We need the shaft of a 3000 rpm servo motor, 100,000 a year. Positions are behind the mounting face; minus is in front.

- Output end: 19 h6, tip at -35, 32 mm usable, with an open slot for a 6 x 6 x 25 key, 3.5 mm deep.
- Bearing 6204 (20 x 47 x 14) from 6 to 20. It locates the shaft both ways.
- Rotor parts with a 22 mm bore, pressed on from the rear, from 30 to 85. From 33 to 82 a tongue in their bore, 4.9 mm wide and 1 mm high, sets their angle; it lines up with the key.
- Bearing 6202 (15 x 35 x 11) from 93 to 104.
- Encoder hub with a 7 mm bore, seated at 106 and open to 117.5 mm, pulled on by an M3 screw.

Loads are 245 N sideways at -17.5, 98 N inward along the shaft and 7.16 N m. It runs indoors in machines, at up to about 90 °C.

Everything threads on from one end or the other, so the shaft steps down both ways from a 26 mm collar between 20 and 30 mm. The collar stops the front bearing on one side and the rotor on the other. A circlip groove, 1.3 mm wide and 19 mm across, holds the bearing from the front.

That groove is the weakest section: 245 x 23.5 / 673 = 8.6 MPa bending with 5.3 MPa torsion. C45 carries it easily, so the given fits set the sizes.

I turn it from bar, mill the keyway and grind the fits between centres. Journals of 20.01 and 15.01 mm are a light press in the bearings, and the rotor's seat is 22.04 mm. A groove 5 mm wide along that seat takes the tongue and is open at the rear. The stub is 6.98 mm, so the hub slides on and seats on the shoulder at 106. Its tapped centre serves both the grinder and the M3 screw. The centre in the tip has a 2.5 mm hole and the standard 5.3 mm mouth for it, so the grinder gets a cone 1.4 mm wide. A 3.2 mm mouth would leave only 0.35 mm, too little for grinding.

The model, in build123d:

```python
"""Shaft."""

import math
from build123d import *

LEAD_IN = 0.5
PITCH = {2: 0.4, 3: 0.5, 4: 0.7}
FRONT_BORE = 20
FRONT_W = 14
REAR_BORE = 15
FRONT_BEARING_AT = 6
REAR_BEARING_AT = 93
BEARING_FIT = 0.01  # the journals lie between k5 and m5
CLIP_GROOVE = 19
CLIP_SLOT = 1.3
RETAINER_AT = FRONT_BEARING_AT + FRONT_W
SHAFT_D = 19
SHAFT_OUT, SHAFT_USABLE = 35, 32
TIP_CHAMFER = 0.8
CENTRE_D, CENTRE_MOUTH, CENTRE_DEPTH = 2.5, 5.3, 5  # DIN 332-1 A, to grind on
KEY_W, KEY_H, KEY_L, KEYWAY_DEPTH = 6, 6, 25, 3.5
KEYWAY_FIT = 0.015  # the middle of N9
COLLAR_D, CORE_SEAT_D, REAR_COLLAR_D, STUB_D = 26, 22, 19, 7
HUB_AT, STUB_END_AT, STUB_THREAD = 106, 117, 8.5
TAPPED_CENTRE, RELIEF_D, RELIEF_L = 5.3, 3.2, 2.6  # DIN 332-2 D M3
CORE_FIT = 0.04
GUIDE_W = 5
GUIDE_DEPTH = 1.2
SHEET_T, SHEETS = 0.5, 98
STACK_L = SHEETS * SHEET_T
STACK_AT = 33
BALANCE_T = 3
BALANCE_AT = STACK_AT - BALANCE_T
SLEEVE_L = STACK_L + 2 * BALANCE_T


def lean(height, angle):
    return height * math.tan(math.radians(angle))


def section(*corners):
    """Half section of a round feature from (r, z) or (r, z, fillet) corners."""
    with BuildSketch(Plane.XZ) as sketch:
        Polygon(*[c[:2] for c in corners], align=None)
        for r, z, radius in (c for c in corners if len(c) == 3):
            fillet(sketch.vertices().sort_by_distance((r, z, 0))[0], radius)
    return sketch.sketch


def blind_thread(size, depth):
    """A tapped hole from z = 0 downward, drilled 2 pitches deeper."""
    core, drilled = (size - PITCH[size]) / 2, depth + 2 * PITCH[size]
    with BuildPart() as hole:
        revolve(section((0, 0), (size / 2, 0), (size / 2, -depth), (core, -depth), (core, -drilled), (0, -drilled - lean(core, 20))), Axis.Z)
    return hole.part


SHAFT_STEPS = [(SHAFT_D, SHAFT_USABLE - SHAFT_OUT), (FRONT_BORE + BEARING_FIT, RETAINER_AT), (COLLAR_D, BALANCE_AT), (CORE_SEAT_D + CORE_FIT, BALANCE_AT + SLEEVE_L + 1),
               (REAR_COLLAR_D, REAR_BEARING_AT), (REAR_BORE + BEARING_FIT, HUB_AT), (STUB_D - 0.02, STUB_END_AT)]
STEP_CHAMFER, STEP_R = 0.3, 0.4


def shaft_outline(steps=SHAFT_STEPS):
    """(r, z) corners from tip to stub: a chamfer on each step's edge, and a radius in its root; a small step up is a plain taper."""
    corners = [(SHAFT_D / 2 - TIP_CHAMFER, -SHAFT_OUT), (steps[0][0] / 2, TIP_CHAMFER - SHAFT_OUT)]
    for (before, z), (after, _) in zip(steps, steps[1:]):
        if after - before > 2:
            corners += [(before / 2, z, STEP_R), (after / 2 - STEP_CHAMFER, z), (after / 2, z + STEP_CHAMFER)]
        elif after > before:
            corners += [(before / 2, z), (after / 2, z + 2 * LEAD_IN)]
        else:
            corners += [(before / 2, z - STEP_CHAMFER), (before / 2 - STEP_CHAMFER, z), (after / 2, z, STEP_R)]
    r = steps[-1][0] / 2
    return [*corners, (r, STUB_END_AT - STEP_CHAMFER), (r - STEP_CHAMFER, STUB_END_AT)]


with BuildPart() as shaft:
    revolve(section((0, -SHAFT_OUT), *shaft_outline(), (0, STUB_END_AT)), Axis.Z)
    # circlip groove
    revolve(section((CLIP_GROOVE / 2, FRONT_BEARING_AT), (FRONT_BORE, FRONT_BEARING_AT), (FRONT_BORE, FRONT_BEARING_AT - CLIP_SLOT), (CLIP_GROOVE / 2, FRONT_BEARING_AT - CLIP_SLOT)), Axis.Z, mode=Mode.SUBTRACT)
    # centre hole
    cone = (CENTRE_MOUTH - CENTRE_D) / 2 / math.tan(math.radians(30))
    revolve(section((0, -SHAFT_OUT), (CENTRE_MOUTH / 2, -SHAFT_OUT), (CENTRE_D / 2, cone - SHAFT_OUT), (CENTRE_D / 2, CENTRE_DEPTH - SHAFT_OUT),
                    (0, CENTRE_DEPTH + lean(CENTRE_D / 2, 20) - SHAFT_OUT)), Axis.Z, mode=Mode.SUBTRACT)
    # keyway, open at the tip
    with BuildSketch(Plane.XZ.offset(SHAFT_D / 2 - KEYWAY_DEPTH)):
        with Locations((0, -SHAFT_OUT)):
            SlotOverall(2 * KEY_L, KEY_W - KEYWAY_FIT, rotation=90)
    extrude(amount=KEY_H, mode=Mode.SUBTRACT)
    # guide groove along the core's seat, open at the rear
    with BuildSketch(Plane.XZ.offset(CORE_SEAT_D / 2 - GUIDE_DEPTH)):
        with Locations((0, (STACK_AT + REAR_BEARING_AT) / 2)):
            SlotCenterToCenter(REAR_BEARING_AT - STACK_AT, GUIDE_W, rotation=90)
    extrude(amount=2 * GUIDE_DEPTH, mode=Mode.SUBTRACT)
    # tapped centre for the hub screw: the cone lies outside the thread
    with Locations((0, 0, STUB_END_AT)):
        add(blind_thread(3, STUB_THREAD), mode=Mode.SUBTRACT)
    cone, relief = (TAPPED_CENTRE - RELIEF_D) / 2 / math.tan(math.radians(30)), STUB_END_AT - RELIEF_L
    revolve(section((0, STUB_END_AT), (TAPPED_CENTRE / 2, STUB_END_AT), (RELIEF_D / 2, STUB_END_AT - cone), (RELIEF_D / 2, relief), (0, relief - lean(RELIEF_D / 2, 20))), Axis.Z, mode=Mode.SUBTRACT)

result = shaft.part
```
